This cover closes a bearing housing on a robot arm's linkage and holds the bearing in adjustment. There are four on each robot, 480 a year.

Datum is the housing's outer face, z outward. The bore is 47 H7. The outer ring of a tapered bearing ends at z = −7, and a 0.5 mm shim ring, bore 41, lies on it. The cover must press on that shim alone. In the middle a 30 mm washer turns with the shaft and reaches z = −2. Six M4 threads lie on a 56 circle. The face is at least 74 across, and nothing should stand over its edge.

The bearing pushes outward with up to 5 kN. The room inside is packed with grease, and service staff take the cover off to renew it. Dusty hall, painted machine.

The bearing's adjustment depends on one length, from flange face to spigot end. Both are turned in one chucking, from C45 bar.

The spigot is 6.5 long, which meets a 0.5 shim on a ring 7 deep. Another shim then changes the preload without touching the cover. It is 46.9 in diameter, to enter the 47 bore freely.

A 40 mm recess leaves a rim about 3.5 wide that bears on the shim only. It clears the turning washer by 5 all round and by 3 in depth, and holds grease.

The flange is 68 across, inside the 74 face, and 8 thick, so the M4 heads sink in. Six screws share 5 kN: 5,000 / (6 × 8.8 mm²) = 95 MPa each. The outer edge is chamfered 1.

The model, in build123d:

```python
"""Rod cap."""

import math
from collections import namedtuple
from build123d import *

def polar(radius, angle, about=(0, 0)):
    return about[0] + radius * math.cos(math.radians(angle)), about[1] + radius * math.sin(math.radians(angle))


def circle_of(d, count, first=0, about=(0, 0)):
    return [polar(d / 2, first + 360 * k / count, about) for k in range(count)]


LEAD_IN = 0.5
RAMP, RAMP_ANGLE = 3, 30  # leads an O-ring into its bore
SHIM = 0.5  # picked at assembly to set the preload of a pair of tapered bearings
PITCH = {3: 0.5, 4: 0.7, 5: 0.8, 6: 1, 8: 1.25, 10: 1.5, 12: 1.75, 16: 2}
TAP_DRILL = {3: 2.5, 4: 3.3, 5: 4.2, 6: 5, 8: 6.8, 10: 8.5, 12: 10.2, 16: 14}
CLEAR = {3: 3.4, 4: 4.5, 5: 5.5, 6: 6.6, 8: 9, 10: 11, 12: 13.5, 16: 17.5}
COUNTERBORE = {4: 7.6, 5: 9.5, 6: 11, 8: 14.5, 10: 17.5, 12: 20, 16: 26}
SUNK_HEAD = 2.24  # ISO 10642, times the thread
Bearing = namedtuple("Bearing", "bore d wide")
ROD_BEARING = Bearing(25, 47, 15)
PIVOT_LONG = 60
PIVOT_SHOULDER = 13
PIVOT_SPACER = 10
ROD_CAP_D = 68
CAP_THICK = 8
ROD_CAP_SCREWS = circle_of(56, 6, 30)
PIVOT_END = PIVOT_SHOULDER + 2 * ROD_BEARING.wide + PIVOT_SPACER


def outline(corners, z=0, inset=0):
    """A closed outline, anticlockwise through corners (x, y, radius), moved inward by inset."""
    points, bends = [Vector(c[0], c[1], z) for c in corners], []
    for k, point in enumerate(points):
        come, go = (point - points[k - 1]).normalized(), (points[(k + 1) % len(points)] - point).normalized()
        turn = math.atan2(come.cross(go).Z, come.dot(go))
        side, left = math.copysign(1, turn), Vector(0, 0, 1).cross(come + go).normalized()
        point += left * (inset / math.cos(turn / 2))
        radius = max(corners[k][2] - side * inset, 1) if corners[k][2] else 0
        reach = radius * math.tan(abs(turn) / 2)
        bends.append((point - come * reach, point + left * (side * radius * (1 / math.cos(turn / 2) - 1)), point + go * reach))
    edges = []
    for (start, middle, end), after in zip(bends, bends[1:] + bends[:1]):
        if (end - start).length > 1e-6:
            edges.append(Edge.make_three_point_arc(start, middle, end))
        if (after[0] - end).length > 1e-6:
            edges.append(Edge.make_line(end, after[0]))
    return Wire(edges)


def turned(profile):
    """A solid of revolution about Z through corners (radius, z) or (radius, z, rounding)."""
    return Solid.revolve(Face(outline([(*p, 0)[:3] for p in profile])).rotate(Axis.X, 90), 360, Axis.Z)


Cut = namedtuple("Cut", "kind name axis points d top floor rough pitch", defaults=[0, 0])


def drilled(name, axis, points, d, top, floor):
    return Cut("drill", name, axis, points, d, top, floor)


def sunk(name, axis, points, d, top, floor):
    return Cut("counterbore", name, axis, points, d, top, floor)


def in_space(axis, point, level):
    u, v = point
    return Vector({"X": (level, u, v), "Y": (u, level, v), "Z": (u, v, level)}[axis])


def tool_way(cut):
    return in_space(cut.axis, (0, 0), math.copysign(1, cut.top - cut.floor))


def pilot_hole(cut):
    """Diameter and full depth of the drill that a hole starts with."""
    depth = abs(cut.top - cut.floor)
    if cut.kind == "tap":
        return TAP_DRILL[cut.d] if cut.pitch == PITCH[cut.d] else cut.d - cut.pitch, depth + 3 * cut.pitch
    if cut.kind == "ream":
        return cut.d - (0.2 if cut.d < 13 else 0.5), depth + 0.5
    return CLEAR[cut.d] if cut.kind == "countersink" else cut.d, depth


def machine(cuts):
    """Takes these features off the part that is being built."""
    for cut in cuts:
        depth = abs(cut.top - cut.floor)
        if cut.kind == "plane":
            a, b = (in_space(cut.axis, (cut.points[0][0] + s * cut.d[0] / 2, cut.points[0][1] + s * cut.d[1] / 2), level) for s, level in ((-1, cut.top), (1, cut.floor)))
            add(Solid.make_box(*(abs(v) for v in b - a), Plane(tuple(map(min, zip(a, b))))), mode=Mode.SUBTRACT)
            continue
        r, (drill, drill_depth) = cut.d / 2, pilot_hole(cut)
        point = [(0, -drill_depth - 0.3 * drill), (drill / 2, -drill_depth)]
        side = {"seat": [(0, -depth), (r, -depth), (r, -LEAD_IN), (r + LEAD_IN, 0)],
                "ring seat": [(0, -depth), (r, -depth), (r, -RAMP), (r + RAMP * math.tan(math.radians(RAMP_ANGLE)), 0)],
                "drill": [*point, (r, 0)],
                "fixture": [*point, (r, 0)],
                "countersink": [*point, (drill / 2, drill / 2 - SUNK_HEAD * r), (SUNK_HEAD * r, 0)],
                "tap": [*point, (drill / 2, -depth), (r, -depth), (r, 0)],
                "ream": [*point, (drill / 2, -depth), (r, -depth), (r, 0)]}.get(cut.kind, [(0, -depth), (r, -depth), (r, 0)])
        tool = turned([(r + depth, -2 * depth), (r + depth, depth), (r - 2 * depth, depth)] if cut.kind == "edge" else [*side, (0, 0)])
        add([Plane(in_space(cut.axis, p, cut.top), z_dir=tool_way(cut)).location * tool for p in cut.points], mode=Mode.SUBTRACT)


Round = namedtuple("Round", "outside inside cuts", defaults=[(), ()])


def broken(corners, hollow=False):
    """A turned contour (radius, z) with its chamfers."""
    points = [Vector(d / 2, z) for d, z, *_ in corners]
    toward = Vector(1 if hollow else -1, 0)
    path, out = [points[0] + toward, *points, points[-1] + toward], []
    for k, corner in enumerate(corners):
        size = corner[2] if len(corner) > 2 else 0
        near = [points[k] + (path[k + s] - points[k]).normalized() * size for s in (0, 2)] if size else [points[k]]
        out += [(p.X, p.Y) for p in near]
    return out


def bearing_cap(d, bearing, spigot, points, screw):
    """Its spigot bears on the outer ring through a shim; z = 0 is the face that lies on the housing."""
    return Round([(bearing.d - 0.1, -spigot, LEAD_IN), (bearing.d - 0.1, 0), (d, 0, 0.3), (d, CAP_THICK, 1)], [(bearing.d - 7, -spigot, 0.3), (bearing.d - 7, 1)],
                 [drilled("screws", "Z", points, CLEAR[screw], CAP_THICK, -1), sunk("heads", "Z", points, COUNTERBORE[screw], CAP_THICK, CAP_THICK - screw - 0.2)])


ROD_CAP = bearing_cap(ROD_CAP_D, ROD_BEARING, PIVOT_LONG - PIVOT_END - SHIM, ROD_CAP_SCREWS, 4)
shape = ROD_CAP

outside = broken(shape.outside)
inside = broken(shape.inside, True) if shape.inside else []
low, high = outside[0][1], outside[-1][1]
with BuildPart() as part:
    with BuildSketch(Plane.XZ):
        Polygon((0, low), *outside, (0, high), align=None)
        if inside:
            Polygon((0, inside[0][1]), *inside, (0, inside[-1][1]), align=None, mode=Mode.SUBTRACT)
    revolve(axis=Axis.Z)
    machine(shape.cuts)

result = part.part
```
